One side of a robot's wrist turns in a ball bearing in the forearm. This part joins the two, and a drive shaft for the tool flange runs through its middle.

Datum is the wrist centre, measured outward along the pitch axis. The wrist body ends at 30 mm, with a 44 mm bore and four M4 threads on a 52.5 mm circle at 45°. The forearm's bearing, 60 × 78 × 10, sits from 40 to 50 mm and is fitted last, over the part. In front of it the part passes a 72 mm hole. The shaft runs in two 8 × 19 × 6 bearings, at 22 to 28 and 36 to 42 mm, and a 10 × 22 × 7 seal follows from 43 to 50 mm. It turns at up to 5,000 rpm. The wrist swings 130° each way, and the large bearing may carry 1 kN. The inside is greased, and a 44 × 1 mm O-ring in the mouth of the wrist's bore seals round the part. 800 a year.

Everything here is concentric, so the part is turned, from C45. Steel expands like the bearing rings, and the fits hold as the joint warms.

Outside there are three steps. A 43.96 mm spigot centres in the wrist. A 65 mm collar bridges the 10 mm to the bearing, stops its inner ring and passes the 72 mm hole with 3.5 mm all round. A 60.012 mm journal carries the ring.

Inside, both shaft bearings have 18.994 mm seats, with a 16 mm bore between them whose shoulders locate them. The seal's 22 mm seat opens outward.

Four 4.5 mm holes run through the full 20 mm to the wrist's threads. On their 52.5 mm circle the heads of M4 cap screws reach 29.75 mm radius, just inside the journal, so the large bearing can still be pressed on afterwards.

The part in build123d (millimetres):

```python
"""Trunnion."""

import math
from types import SimpleNamespace as Sizes
from typing import NamedTuple
from build123d import *

LEAD = 0.5  # lead-in chamfer on seats and spigots
SLIP = 0.04  # off the diameter of a spigot that slides home
RIGHT = (1, 0, 0)
LEFT = (-1, 0, 0)
BACK = (0, 1, 0)
CUT = Mode.SUBTRACT
PITCHES = {3: 0.5, 4: 0.7, 5: 0.8, 6: 1, 8: 1.25, 10: 1.5, 12: 1.75, 16: 2, 20: 1.5, 32: 1.5, 36: 1.5, 40: 1.5}
CLEAR = {3: 3.4, 4: 4.5, 5: 5.5, 6: 6.6, 8: 9, 10: 11, 12: 13.5, 16: 18}


def face(x, y, z, out, turn=0):
    """The plane through a point that looks toward out. Its x runs along the piece's x, or along y if it looks along x."""
    plane = Plane((x, y, z), x_dir=BACK if out in (RIGHT, LEFT) else RIGHT, z_dir=out)
    return Plane(plane.location * Rot(0, 0, turn))


def moved(plane, x=0, y=0, z=0, turn=0):
    return Plane(plane.location * Pos(x, y, z) * Rot(0, 0, turn))


def flipped(plane):
    return Plane(plane.location * Rot(180, 0, 0))


def polar(r, angle):
    return r * math.cos(math.radians(angle)), r * math.sin(math.radians(angle))


def circle_of(plane, pcd, count, start=0):
    return [moved(plane, *polar(pcd / 2, start + 360 * k / count)) for k in range(count)]


def outline(*corners):
    """A sketch through corners (x, y) or (x, y, radius)."""
    if sum(a[0] * b[1] - b[0] * a[1] for a, b in zip(corners, corners[1:] + corners[:1])) < 0:
        corners = corners[::-1]
    sketch = Face(Wire.make_polygon([c[:2] for c in corners]))
    for x, y, r in (c for c in corners if len(c) > 2 and c[2]):
        sketch = sketch.fillet_2d(r, [sketch.vertices().sort_by_distance((x, y, 0))[0]])
    return sketch


def slot_sketch(a, b, width):
    a, b = Vector(a), Vector(b)
    along = (b - a).normalized() * width / 2
    side = Vector(-along.Y, along.X)
    return Face(Wire([Edge.make_line(a - side, b - side), Edge.make_three_point_arc(b - side, b + along, b + side), Edge.make_line(b + side, a + side), Edge.make_three_point_arc(a + side, a - along, a - side)]))


def prism(plane, sketch, start, end, mode=Mode.ADD, taper=0):
    """Extrudes a sketch, or the outline through a list of corners, from start to end along the plane's z."""
    sketch = outline(*sketch) if isinstance(sketch, list) else sketch
    if end < start:
        plane, sketch, start, end = flipped(plane), sketch.mirror(Plane.XZ), -start, -end
    sketch = sketch if sketch.normal_at().Z > 0 else -sketch
    if taper:
        add(plane.offset(start).location * Solid.extrude_taper(sketch, (0, 0, end - start), taper), mode=mode)
    else:
        extrude(plane.offset(start).location * sketch, end - start, mode=mode)


def half_section(profile):
    return Plane.XZ.location * outline(*((d / 2, *rest) for d, *rest in profile))


def spun(plane, profile, mode=Mode.ADD):
    """Revolves a closed profile of (diameter, z) or (diameter, z, radius) about the plane's z."""
    revolve(plane.location * half_section(profile), Axis(plane.origin, plane.z_dir), mode=mode)


def steps(*lengths, inside=False, lead=LEAD):
    """The profile of a shaft or bore from (diameter, from, to), with a chamfer on every open edge."""
    points, way = [], 1 if inside else -1
    for k, (d, start, end) in enumerate(lengths):
        before, after = (lengths[j][0] if 0 <= j < len(lengths) else None for j in (k - 1, k + 1))
        opens = [other is None or (other - d) * way > 4 * lead for other in (before, after)]
        points += [(d + way * 2 * lead, start), (d, start + lead)] if opens[0] else [(d, start)]
        points += [(d, end - lead), (d + way * 2 * lead, end)] if opens[1] else [(d, end)]
    return points


def turned(outside, inside=(), plane=Plane.XY, mode=Mode.ADD):
    """Revolves a ring or shaft between its outside and inside profiles."""
    spun(plane, [*outside, *reversed(inside or [(0, outside[0][1]), (0, outside[-1][1])])], mode)


class Holes(NamedTuple):
    """Holes under the planes at. A tapped one has d as its thread, depth deep; sink is a counterbore's diameter and depth."""

    at: list
    d: float
    depth: float
    tapped: bool = False
    through: bool = False
    sink: tuple = ()
    reamed: bool = False
    point: float = 0.18  # the height of the drill's point, in diameters

    @property
    def drill(self):
        return round(self.d - PITCHES[self.d] + 0.01, 1) if self.tapped else self.d

    @property
    def drilled(self):
        return self.depth + (0 if self.through else 3 * PITCHES[self.d] if self.tapped else 0.6 * self.reamed)


class Seat(NamedTuple):
    """A bored seat under the plane at, with its lead-in."""

    at: Plane
    d: float
    depth: float
    lead: float = LEAD


class Notch(NamedTuple):
    """A zero notch in a rim, under the plane at, whose x points out of the rim."""

    at: Plane
    depth: float


ZERO_PIN = 5


def clearance(at, screw, depth, sink=()):
    return Holes(at, CLEAR[screw], depth, through=True, sink=sink)


def machine(*features):
    """Cuts seats, notches and holes into the part that is being built."""
    for f in features:
        if isinstance(f, Notch):
            prism(f.at, slot_sketch((0, 0), (ZERO_PIN, 0), ZERO_PIN), 0, -f.depth, CUT)
            continue
        if isinstance(f, Seat):
            spun(f.at, [(0, 0), *([(f.d + 2 * f.lead, 0), (f.d, -f.lead)] if f.lead else [(f.d, 0)]), (f.d, -f.depth), (0, -f.depth)], CUT)
            continue
        profile = [(0, 0), (f.sink[0], 0), (f.sink[0], -f.sink[1]), (f.d, -f.sink[1])] if f.sink else [(0, 0), (f.d, 0)]
        profile += [(f.d, -f.depth)] + ([(f.drill, -f.depth), (f.drill, -f.drilled)] if f.drilled > f.depth else [])
        tool = Solid.revolve(half_section([*profile, (0, -f.drilled - (0 if f.through else f.point * f.drill))]), 360, Axis.Z)
        with Locations(*(p.location for p in f.at)):
            add(tool, mode=CUT)


BEARINGS = {"698": (8, 19, 6), "6812": (60, 78, 10)}
JOURNALS = {"698": 8.009, "6812": 60.012}  # m5 and k5
HOUSINGS = {"698": 18.994, "6812": 78.03}  # K7, and G7 for a ring that finds its own place and is bonded there with retaining compound
FORE = Sizes(sides=(-70, 54), gap=(-48, 40), boss=(32, 96), crotch=115, tip=52.5, belly=(226, 58), end=(342, 51), wall=6, tray=12, inside=45)
FORE_SIDES = [face(x, 0, 0, out) for x, out in zip(FORE.sides, (LEFT, RIGHT))]
CHEEK_SEAT = Seat(FORE_SIDES[1], HOUSINGS["6812"], 14)
WRIST = Sizes(d=102, sides=(-46, 30), square=76, corners=100, flange=(-62, -74), wall=8, bore=44, plug=(-5, -56, -22))
BEVEL = Sizes(module=1.25, teeth=20, backlash=0.12, width=5.5, toe=8, back=22, hub=19, screw=18)  # stock mitre gears
SHAFT = Sizes(d=8, collar=10)
CROSS_SEAL = (SHAFT.collar, 22, 7)  # its track is hardened and plunge-ground to DIN 3760
TRUNNION = Sizes(pcd=52.5, shoulder=65, journal=FORE.sides[1] - CHEEK_SEAT.depth, end=FORE.sides[1] - CHEEK_SEAT.depth + BEARINGS["6812"][2])


def bearing_bore(end, mouth, *beyond):
    """Seats for two 698 bearings; the outer one reaches to end, and its seat runs on to mouth."""
    _, outside, width = BEARINGS["698"]
    return steps((HOUSINGS["698"], BEVEL.back, BEVEL.back + width), (outside - 3, BEVEL.back + width, end - width), (HOUSINGS["698"], end - width, mouth), *beyond, inside=True, lead=0.3)


TRUNNION_OUT = steps((WRIST.bore - SLIP, BEVEL.back, WRIST.sides[1]), (TRUNNION.shoulder, WRIST.sides[1], TRUNNION.journal), (JOURNALS["6812"], TRUNNION.journal, TRUNNION.end))
TRUNNION_SEAL = TRUNNION.end - CROSS_SEAL[2]
TRUNNION_BEARING = TRUNNION_SEAL - 1
TRUNNION_IN = bearing_bore(TRUNNION_BEARING, TRUNNION_SEAL, (CROSS_SEAL[1], TRUNNION_SEAL, TRUNNION.end))
TRUNNION_HOLES = clearance(circle_of(Plane.XY.offset(TRUNNION.end), TRUNNION.pcd, 4, 45), 4, TRUNNION.end - WRIST.sides[1])

with BuildPart() as part:
    turned(TRUNNION_OUT, TRUNNION_IN)
    machine(TRUNNION_HOLES)

result = part.part
```
